This jaw carries a 0.15 kg part by its flat tang while a slide moves it sideways. The tang is 12 mm wide and 3 mm thick.

The jaw bolts under a gripper finger 7.6 mm wide and 4.3 mm thick, with M2.5 threads 3 and 9 mm behind its end. The two upright edges of that end are chamfered 1.2 mm. Measure from the middle of that end, at the finger's upper face.
- The tang's middle lies 12 mm to the right. Its end is 1.5 mm behind the finger's end, and its underside is 1.8 mm below the datum.
- An upper jaw presses down with up to 30 N. With nothing held, the two meet 0.2 mm above the datum.
- A fibre sensor must see the tang's end from behind. It has an M3 thread 14 mm long and a 2 mm sleeve 8 mm long in front.

When the slide stops, the part pushes sideways with 130 N, far more than friction holds. One per unit, 1,000 a year.

Friction cannot hold 130 N, so the tang lies in a nest with shoulders on both sides. The nest is 12.05 mm wide and 2 mm deep, with 0.4 mm lead-ins. The outer shoulder is the shorter, 6.8 mm long: 130 / (6.8 x 1.6) = 12 MPa.

I mill the jaw from C45 and blacken it. A pocket takes the finger's side and end, so that the jaw always returns to the same place; two M2.5 screws clamp it through 3 mm of steel. The pocket's inner corner has a radius of 1 mm, which clears the finger's 1.2 mm chamfer. At 1.6 mm, the radius of the jaw's other inner corners, it would foul the chamfer's ends by 0.05 mm, and the finger would not seat fully.

Behind the nest stands a lug that does two jobs. Its front face stops the tang's end, and it holds the sensor. The M3 thread takes 6.5 mm at the back, and the sleeve runs forward through a plain hole to just behind the wall, at the tang's height. The sensor is turned by 5°.

The lug rises 1.8 mm above the jaw's meeting face to enclose the thread, so the upper jaw must be relieved there. A 3.2 mm gap separates the outer shoulder from the back wall.

CAD program (CadQuery, mm):

```python
"""Lower jaw. The origin lies on the gripper's axis, and the brief's datum is at (0, 62.5, -3.2); x points right, y forward and z up.
FINGER_Z and JAW_Z are distances below the origin."""

import math
import cadquery as cq

PITCH = {2: 0.4, 2.5: 0.45, 3: 0.5, 4: 0.7, 5: 0.8, 8: 1.0}  # ISO 261; M8 is the fine thread
CLEAR = {2: 2.2, 2.5: 2.9, 3: 3.4, 4: 4.5}  # ISO 273
FINGER_STROKE = 3
FINGER_W = 7.6
FINGER_Z = (3.2, 7.5)
FINGER_Y = 62.5
JAW_Z, JAW_SCREW_Y = (FINGER_STROKE, 10.5), (53.5, 59.5)
JAW_X, JAW_Y, JAW_LEG_X, JAW_R, JAW_CHAMFER = (-6, 17.5), (50.5, 71), 4, 1.6, 1.5
JAW_SEAT_R = 1  # the seat's inner corner stays clear of the finger's 1.2 mm chamfer
NEST_X, NEST_W, NEST_DEPTH, NEST_LEAD_IN = 12, 12.05, 2, 0.4  # its shoulders hold a tang of 12 x 3 along the slide
NEST_Y, NEST_RUN_OUT = 61, 3.2  # the nest's back wall, and the gap between it and the outer shoulder
SENSOR_TIP = cq.Vector(16.3, NEST_Y - 0.7, -3.7)  # looks out of the back wall at the tang's end
SENSOR_TOE, SENSOR_LUG, SENSOR_TAP, SENSOR_LUG_Z = math.radians(5), 13.5, 6.5, -1.2
SENSOR_WAY = cq.Vector(-math.sin(SENSOR_TOE), math.cos(SENSOR_TOE), 0)
SENSOR_ACROSS = cq.Vector(math.cos(SENSOR_TOE), math.sin(SENSOR_TOE), 0)
SENSOR_SEAT = SENSOR_TIP - SENSOR_WAY * SENSOR_LUG
SENSOR_ARM = [(13, FINGER_Y), *[(SENSOR_SEAT + SENSOR_ACROSS * v).toTuple()[:2] for v in (-3, 5)], (23, 51), (19.6, 65), (19.6, JAW_Y[1])]


def block(xs, ys, zs):
    """A box between two values on each axis."""
    size = [b - a for a, b in (xs, ys, zs)]
    return cq.Workplane(origin=(xs[0], ys[0], zs[0])).box(*size, centered=False)


def both_sides(half):
    """A symmetric outline from its right half."""
    return [*half, *[(-a, b) for a, b in reversed(half)]]


(left, _), (rear, front) = JAW_X, JAW_Y
face, side = -JAW_Z[0], NEST_W / 2
floor, beyond = face - NEST_DEPTH, NEST_X + NEST_W

plan = [(left, rear), (JAW_LEG_X, rear), (JAW_LEG_X, FINGER_Y), *SENSOR_ARM, (left + JAW_CHAMFER, front), (left, front - 3 * JAW_CHAMFER)]
# the finger lies against the side and the end of this seat
seat = block(
    (-FINGER_W / 2, FINGER_W / 2 + 2 * JAW_R),
    (FINGER_Y - (front - rear), FINGER_Y),
    (-FINGER_Z[1], face),
)
blank = (
    cq.Workplane("XY", origin=(0, 0, -JAW_Z[1]))
    .polyline(plan).close()
    .extrude(JAW_Z[1] - JAW_Z[0])
    .edges("|Z")
    .edges(cq.selectors.BoxSelector(
        (JAW_LEG_X - 0.1, FINGER_Y - 0.1, -JAW_Z[1]),
        (SENSOR_ARM[0][0] + 0.1, FINGER_Y + 0.1, face),
    ))
    .fillet(JAW_R)
    .cut(seat)
    .edges("|Z")
    .edges(cq.selectors.NearestToPointSelector((-FINGER_W / 2, FINGER_Y, (face - FINGER_Z[1]) / 2)))
    .fillet(JAW_SEAT_R)
)

# the sensor's lug is the nest's back wall
lug = (
    cq.Workplane("XY", origin=(0, 0, face))
    .polyline(SENSOR_ARM).close()
    .extrude(SENSOR_LUG_Z - face)
    .cut(block((0, beyond), (NEST_Y, front), (face, SENSOR_LUG_Z)))
)

nest = (
    cq.Workplane("XZ", origin=(NEST_X, NEST_Y, 0))
    .polyline(both_sides([(side, floor), (side, face - NEST_LEAD_IN), (side + NEST_LEAD_IN, face)])).close()
    .extrude(-(front - NEST_Y))
)
run_out = block((NEST_X, beyond), (NEST_Y, NEST_Y + NEST_RUN_OUT), (floor, face))

screw_holes = (
    cq.Workplane("XY", origin=(0, 0, -JAW_Z[1]))
    .pushPoints([(0, y) for y in JAW_SCREW_Y])
    .circle(CLEAR[2.5] / 2)
    .extrude(JAW_Z[1] - FINGER_Z[1])
)
sensor_plane = cq.Plane(origin=SENSOR_SEAT, xDir=SENSOR_ACROSS, normal=SENSOR_WAY)
sensor_tap = cq.Workplane(sensor_plane).circle(3 / 2).extrude(SENSOR_TAP)
sensor_pilot = cq.Workplane(sensor_plane).circle((3 - PITCH[3]) / 2).extrude(SENSOR_LUG + 1)

result = (
    blank.union(lug)
    .cut(nest)
    .cut(run_out)
    .cut(screw_holes)
    .cut(sensor_tap)
    .cut(sensor_pilot)
)
```
